- Joins the upper arm of a robot, a tube, to the port of its shoulder joint. Peak moment 459 N m, in both directions, without play.
- Datum: the port's face, z = 0. The port has a pilot bore Ø116, 4 mm deep, twelve M5 threads 9 mm deep on Ø130, and a Ø3 dowel on that circle, 7.5° anticlockwise from a thread as seen from the tube, standing out 2 mm.
- The tube slides on afterwards and butts against the port. Its bore is Ø139.4 for 23 mm.
- Everything that fixes the tube must lie under a rubber band, in a groove from z = 6 to 18, where the tube's wall is 4.1 mm.
- Wires pass through: keep Ø100 free.
- The tube must come off again for service.
- 400 a year.

The port can be bolted only before the tube is on, so a separate ring goes first and the tube slides over it. It is turned from thick 6061 tube: Ø139.36 outside, Ø113 inside, with a pilot 3 mm deep.

Its height of 17.2 mm lets M5 x 25 screws enter the port by 7.8 mm. Their heads stand on top, inside the tube's bore.

Twelve radial M4 threads at z = 11.5, under the band, draw the tube tight. Their clearance would allow play, so twelve Ø4 holes between them take spring pins, drilled through tube and ring while these are screwed together. The worst pin carries 2 × 459 / (12 × 0.0697) = 1,100 N, or about 70 MPa on the tube's wall. The two pieces then stay a pair.

Screws and pins sit between the axial holes and clear them. A 2.5 mm deep hole takes the dowel.

The part in CadQuery (millimetres):

```python
"""Large tube spigot. Screwed to a port; the link's tube slides over it"""

from math import cos, radians, sin
import cadquery as cq

PITCH_OF = {2: 0.4, 2.5: 0.45, 3: 0.5, 4: 0.7, 5: 0.8, 6: 1, 8: 1.25, 10: 1.5}
CLEAR = {2: 2.4, 2.5: 2.9, 3: 3.4, 4: 4.5, 5: 5.5, 6: 6.6, 8: 9, 10: 11}
HEAD = {2: 3.8, 2.5: 4.5, 3: 5.5, 4: 7, 5: 8.5, 6: 10, 8: 13, 10: 16}  # ISO 4762
HEX_WASHER = {3: (6, 0.6), 4: (8, 0.8), 5: (9, 1)}  # captive under the hexagon head of a flange's bolt, ISO 10673 S: diameter, thickness
SLIP = 0.02  # off the radius of a turned or bonded seat
PILOT_SLIP = 0.045  # off the radius of a pilot in a wide or milled bore
LEAD = 0.5  # lead-in chamfer
PILOT_H = 3
DOWEL_D = 3
DOWEL_ROOM = 2.5
SHEAR_D = 4
SEAM_SEAT = 1.2

# The large joint. Radii unless named otherwise
RIM = 6  # width of the flange's bright rim, and of the collar at a tube's end
M = 5  # thread of the three screw circles
N = 12  # screws in each
BOLTS = 65  # flange to the next link
LENGTHS = (16, 16, 20, 25)  # of those three screws, and of a tube spigot's
RADIAL_M = 4  # thread of the screws under a tube's band
PILOT = 58

SPIGOT = BOLTS + HEAD[M] / 2 + 0.45  # a link tube's bore
THROAT = PILOT - 1.5  # the spigot's bore
PITCH = 360 / N
ENGAGED = LENGTHS[0] - HEX_WASHER[M][1] - RIM - SEAM_SEAT  # of the flange's bolts in the next link
SPIGOT_H = LENGTHS[3] - ENGAGED
RADIAL_Z = RIM + RADIAL_M + 1.5  # of the screws and pins in a tube's plain end
DOWEL_ANGLE = PITCH / 4


def polar(r, angle):
    return r * cos(radians(angle)), r * sin(radians(angle))


def radial(r, angle, z):
    """A workplane that looks outward from a cylinder about Z."""
    return cq.Workplane(cq.Plane((*polar(r, angle), z), (0, 0, 1), (*polar(1, angle), 0)))


pilot, r = PILOT - PILOT_SLIP, SPIGOT - SLIP

spigot = (
    cq.Workplane("XZ")
    .polyline([
        (THROAT, -PILOT_H),
        (pilot - LEAD, -PILOT_H),
        (pilot, LEAD - PILOT_H),
        (pilot, 0),
        (r, 0),
        (r, SPIGOT_H - LEAD),
        (r - LEAD, SPIGOT_H),
        (THROAT, SPIGOT_H),
    ])
    .close()
    .revolve(360, (0, 0, 0), (0, 1, 0))
)

spigot = spigot.cut(
    cq.Workplane("XY").polarArray(BOLTS, 0, 360, N).circle(CLEAR[M] / 2).extrude(SPIGOT_H)
)
spigot = spigot.cut(
    cq.Workplane("XY").pushPoints([polar(BOLTS, DOWEL_ANGLE)]).circle(DOWEL_D / 2).extrude(DOWEL_ROOM)
)

# Blind threads of the radial screws under a band, with the drill's run-out
thread_l = 2 * RADIAL_M
for k in range(N):
    plane = radial(SPIGOT, PITCH * (k + 0.66), RADIAL_Z)
    thread = plane.circle(RADIAL_M / 2).extrude(-thread_l)
    drill = plane.circle((RADIAL_M - PITCH_OF[RADIAL_M]) / 2).extrude(-thread_l - 1.5 * PITCH_OF[RADIAL_M])
    spigot = spigot.cut(thread).cut(drill)

# Likewise the spring pins, which bear the link's moment without play. Their holes are drilled through tube and spigot
# while these are screwed together, and the two then stay a numbered pair.
for k in range(N):
    plane = radial(SPIGOT, PITCH * (k + 0.3), RADIAL_Z)
    spigot = spigot.cut(plane.circle(SHEAR_D / 2).extrude(THROAT - 1 - SPIGOT))

result = spigot
```
